Close the top of the robot's head round its camera. People put cups there, so a spilt drink must run off outside and not reach the displays below.

From the head's axis and the floor: the camera's clear globe rises through the middle, with a radius of about 81 at height 1,280. A self-adhesive sponge seal, 5.5 thick with a 10 mm lap, goes between it and your part, and wants to be squeezed by a third. Outside, your part rests on the flat rim of a window ring at 1,204. That flat ends at a radius of 249.6, where the ring rounds off and slopes outward and down.

Three M5 posts end at 1,201 on a radius of 220, at the left, the rear and the right. Sleeves, 28 across, are bonded under your part over these posts; each screw head, 8.5 across, sinks into its sleeve from above, onto a sealing washer. The camera tilts about an axis at 1,325, to 25° below level, and needs a free view over your part. 20 a year.

Water decides the shape: a cap of a ball that falls all the way from its bore, at about 1,283, to its edge. It rises only some 80 mm, yet the camera doesn't look over it all the way: the line of sight is free down to 22° below level, and meets the cap in the last 3° of tilt. That misses the free view. The ball must give way to a cone, straight from 1,283 at the bore to 1,207 at the radius of 251: it still falls all the way, at 24.6°, and the line of sight at 25° passes 2 mm over the bore and 1 mm over the edge. The sleeves then become some 8 mm shorter.

I vacuum form it in ABS. A shallow cap needs a simple tool, and 20 a year don't justify more. The wall is 3.4 mm.

The bore has a radius of 85. Against the globe's 81.3 that leaves 3.7 mm, so the 5.5 mm sponge is squeezed by a third. The seal's lap sticks to the underside round the bore.

At a radius of 251 the cap turns down through a 6 mm rounding and ends on the window's rim. The inner 1.8 mm of its wall stands on the flat and the outer 1.6 mm hangs over the rounding, so drips fall on the window's outside. Three holes of 10 mm let the screw heads down into their sleeves, which hold the few drops that run in. The turned-down edge flares a little, so the part leaves its tool.

The part in FreeCAD (millimetres):

```python
"""Dome."""

import math
import FreeCAD as App
import Part
from FreeCAD import Vector

TICKER_Z = 1204
DOME_R, DOME_TOP, DOME_WALL = 251, 1292, 3.4
DOME_SCREW_R = 220
SNUG = 0.05
DOME_BORE = 85
DOME_HOLE = 10


def cut_holes(body, table, depth=60):
    """The body with through holes, from {diameter: places}."""
    holes = [Part.makeCylinder(d / 2, depth, p - Vector(0, 0, depth / 2))
             for d, places in table.items() for p in places]
    return body.cut(holes)


def rounded(corners):
    """A face in the XZ plane from corners (x, z, radius)."""
    points, edges, ends = [Vector(c[0], 0, c[1]) for c in corners], [], []
    for k, p in enumerate(points):
        r = corners[k][2] if len(corners[k]) > 2 else 0
        if not r:
            ends.append((p,))
            continue
        a = (points[k - 1] - p).normalize()
        b = (points[(k + 1) % len(points)] - p).normalize()
        half = a.getAngle(b) / 2
        middle = (a + b).normalize()
        ends.append((p + a * (r / math.tan(half)), p + middle * (r / math.sin(half) - r), p + b * (r / math.tan(half))))
    for k, end in enumerate(ends):
        if (end[0] - ends[k - 1][-1]).Length > 1e-6:
            edges.append(Part.makeLine(ends[k - 1][-1], end[0]))
        if len(end) > 1:
            edges.append(Part.Arc(*end).toShape())
    return Part.Face(Part.Wire(edges))


def shifted(line, by):
    """An open line of corners (x, y, radius), moved to its right."""
    points, out = [Vector(c[0], c[1], 0) for c in line], []
    normals = [(b - a).normalize().cross(Vector(0, 0, 1)) for a, b in zip(points, points[1:])]
    for k, p in enumerate(points):
        m, n = normals[max(k - 1, 0)], normals[min(k, len(normals) - 1)]
        q = p + (m + n) * (by / (1 + m.dot(n)))
        out.append((q.x, q.y, line[k][2] and line[k][2] + math.copysign(1, m.cross(n).z) * by))
    return out


def turned(corners):
    """A solid of revolution about z from corners (radius, height, corner radius)."""
    body = rounded(corners).revolve(Vector(0, 0, 0), Vector(0, 0, 1), 360)
    if body.Volume < 0:
        body.reverse()
    return body


def crown(line, inset=0):
    """The round body under a line that runs from the axis outward and down; with inset, the room inside its wall."""
    line = shifted(line, inset)
    return turned([*line, (0, line[-1][1])])


def dome_body(inset=0):
    """A cap of a ball, turned down at its edge."""
    edge = TICKER_Z + 4
    lean = 2 * math.atan((DOME_TOP - edge) / DOME_R) - 0.02
    knee = DOME_R - (DOME_TOP - edge) / math.tan(lean)
    return crown([(0, DOME_TOP, 0), (knee, DOME_TOP, (knee - 1) / math.tan(lean / 2)), (DOME_R, edge, 6), (DOME_R + 2.5, TICKER_Z - 36, 0)], inset)


DOME_SCREWS = [App.Rotation(Vector(0, 0, 1), turn).multVec(Vector(DOME_SCREW_R, 0, 0)) for turn in (0, 90, 180)]

dome = dome_body().cut(dome_body(DOME_WALL))
dome = dome.cut(Part.makeBox(600, 600, 100, Vector(-300, -300, TICKER_Z + 2 * SNUG - 100)))
dome = cut_holes(dome, {2 * DOME_BORE: [Vector(0, 0, 0)], DOME_HOLE: DOME_SCREWS}, 3000)

result = dome
Part.show(result)
```
